- Carries a plasma generator's modules, which are fitted to it on the bench. 400 a year.
- Datum: cabinet's middle; x right, y rear, in mm.
- Rests on six M4 posts, 8.5 above the floor: (±110,±164), (-62,30), (128,48).
- Screwed from above, M4: heat sink, 110 x 119 about (-20,-65); transformer, 152 x 44 about (50,85); filter, 64 apart about (75,142). Choke: M5, (95,22).
- From below: fan bracket, M4, x -124, y -110, -25, 60; valve, M4, 14 apart about (-90,45); supply, M3, 55 apart about (-8,26).
- Control board: M3 standoffs, 58 x 130 about (101,-85).
- M4 studs: insulator (-2,140); earth (127,140), (-55,135), (56,46), (-128,-146), (-128,125), (-35,135).
- A foam duct crosses the left edge. Wires follow the right edge, tied at y 20 and 120. Others run front to rear on the plate, tied down at (-110,16), (64,-38), (64,-92).
- The hood drops over it, leaving 284 x 364.
- The transformer leaks a 25 kHz field.
- Load: under 834 N (17 kg, 5 g).

The transformer's stray field decides the material: at 25 kHz it would heat a steel plate, while aluminium loses little. Aluminium is also lighter. The flat plate, 276 x 342 x 2 mm, weighs 0.5 kg, against 1.5 kg in steel. It is 5052-H32, laser-cut and bent.

Lips on three edges stiffen it, 12 mm high at front and rear. The right one is 17 mm high, because it also has two slots for the ties of the wires beside it. The left edge stays flat, since a lip would stand in the air duct. Over the lips it measures 280 x 350 mm, so the hood passes with 2 mm at each side.

Nobody can hold a nut in the 8.5 mm below the plate. Modules screwed from above therefore get holes for pressed-in nuts: ten of 5.4 mm for M4 and one of 6.4 mm for M5. Studs and board standoffs are pressed in too. Bracket, valve and supply have their own threads and need only clearance holes.

The part in build123d (millimetres):

```python
"""Chassis."""

import math
from build123d import *

SHEET = 1.5
BEND_R = 1.5
CLEAR = {3: 3.4, 4: 4.5, 5: 5.5}
CLINCH = {3: (4.2, 6.3, 1.5), 4: (5.4, 7.9, 2), 5: (6.4, 8.7, 2)}  # shank, body, height
STANDOFF_D = {3: 4.2, 4: 7.1}
CHASSIS_W, CHASSIS_D, CHASSIS_T, CHASSIS_LIP = 280, 350, 2, 12
CABLE_LIP, LIP_TIES, LIP_TIE_Z = 17, (120, 20), 11  # the right lip carries the remote socket's wires
CHASSIS_SCREWS = [(-110, -164), (110, -164), (-110, 164), (110, 164), (-62, 30), (128, 48)]
SINK_AT, CONTROL_AT, SUPPLY_AT, CHOKE_AT = (-20, -65), (101, -85), (-8, 26), (95, 22)
TRANSFORMER_AT, FILTER_AT, POST_AT, VALVE_AT = (50, 85), (75, 142), (-2, 140), (-90, 45)
CHASSIS_TIES = [(-110, 16, 90), (64, -38, 90), (64, -92, 90)]  # place and heading of the wires
TIE_SLOT, TIE_BRIDGE = (7, 2.5), 9
EARTH_STUDS = [(127, 140), (-55, 135), (56, 46), (-128, -146), (-128, 125), (-35, 135)]  # mains; arc's return; 24 V supply and core; front panel; hood and rear panel; torch
BRACKET_X = -135
BRACKET_Y = -25
BRACKET_SCREWS = [(BRACKET_X + 11, BRACKET_Y + y) for y in (-85, 0, 85)]
SINK_SCREWS = (110, 119)
CONTROL_HOLES = (58, 130)
SUPPLY_SCREWS = 55
FILTER_SCREWS = 64
CRADLE_SCREWS = (152, 44)
VALVE_SCREWS = 14


def corners(across, along, middle=(0, 0)):
    return [(middle[0] + i * across / 2, middle[1] + j * along / 2) for j in (-1, 1) for i in (-1, 1)]


def pair(across, middle=(0, 0)):
    return [(middle[0] + i * across / 2, middle[1]) for i in (-1, 1)]


CHASSIS_NUTS = corners(*SINK_SCREWS, SINK_AT) + corners(*CRADLE_SCREWS, TRANSFORMER_AT) + pair(FILTER_SCREWS, FILTER_AT)


def edge(x, y, z, heading):
    """A sheet's edge where a bend starts: on its underside, with y leading out of the sheet."""
    return Plane((x, y, z), Vector(0, -1, 0).rotate(Axis.Z, heading), (0, 0, 1))


def flange(start, width, angle, length, leg=None, thickness=SHEET, radius=BEND_R):
    """Adds a bend (positive: upward) and its leg to the piece in hand, and gives the leg's far edge. leg: its widths at root and end."""
    centre = start.from_local_coords((0, 0, radius + thickness if angle > 0 else -radius))
    pivot = Axis(centre, start.x_dir * math.copysign(1, angle))
    with BuildSketch(Plane(start.origin, start.x_dir, -start.y_dir)) as cut:
        Rectangle(width, thickness, align=(Align.CENTER, Align.MIN))
    revolve(cut.sketch, pivot, abs(angle))
    bent = Plane(centre + (start.origin - centre).rotate(pivot, abs(angle)), start.x_dir, start.z_dir.rotate(pivot, abs(angle)))
    root, end = leg or (width, width)
    with BuildSketch(bent) as face:
        Polygon((-root / 2, 0), (root / 2, 0), (end / 2, length), (-end / 2, length), align=None)
    extrude(face.sketch, thickness)
    return Plane(bent.from_local_coords((0, length, 0)), bent.x_dir, bent.z_dir)


bend, fold = 2 * CHASSIS_T, {"thickness": CHASSIS_T, "radius": CHASSIS_T}
left, right, along = -CHASSIS_W / 2, CHASSIS_W / 2 - bend, CHASSIS_D - 2 * bend
holes = [
    (CLEAR[4], [*CHASSIS_SCREWS, *BRACKET_SCREWS, *pair(VALVE_SCREWS, VALVE_AT)]),
    (CLEAR[3], pair(SUPPLY_SCREWS, SUPPLY_AT)),
    (CLINCH[4][0], CHASSIS_NUTS),
    (CLINCH[5][0], [CHOKE_AT]),
    (STANDOFF_D[3], corners(*CONTROL_HOLES, CONTROL_AT)),
    (4, [*EARTH_STUDS, POST_AT]),
]
with BuildPart() as chassis:
    with BuildSketch():
        with Locations(((left + right) / 2, 0)):
            Rectangle(right - left, along)
        for d, places in holes:
            with Locations(*places):
                Circle(d / 2, mode=Mode.SUBTRACT)
        with Locations(*[Pos(x, y) * Rot(0, 0, heading) * Pos(0, side * TIE_BRIDGE / 2) for x, y, heading in CHASSIS_TIES for side in (-1, 1)]):
            SlotOverall(*TIE_SLOT, mode=Mode.SUBTRACT)
    extrude(amount=CHASSIS_T)
    flange(edge(right, 0, 0, 0), along - 2 * CHASSIS_T, 90, CABLE_LIP - bend, **fold)
    with BuildSketch(Plane.YZ.offset(right)):
        with Locations(*[(y, LIP_TIE_Z) for y in LIP_TIES]):
            SlotOverall(*TIE_SLOT)
    extrude(amount=bend, mode=Mode.SUBTRACT)
    for side in (-1, 1):
        flange(edge((left + right - CHASSIS_T) / 2, side * along / 2, 0, side * 90), right - left - CHASSIS_T, 90, CHASSIS_LIP - bend, **fold)

result = chassis.part
```
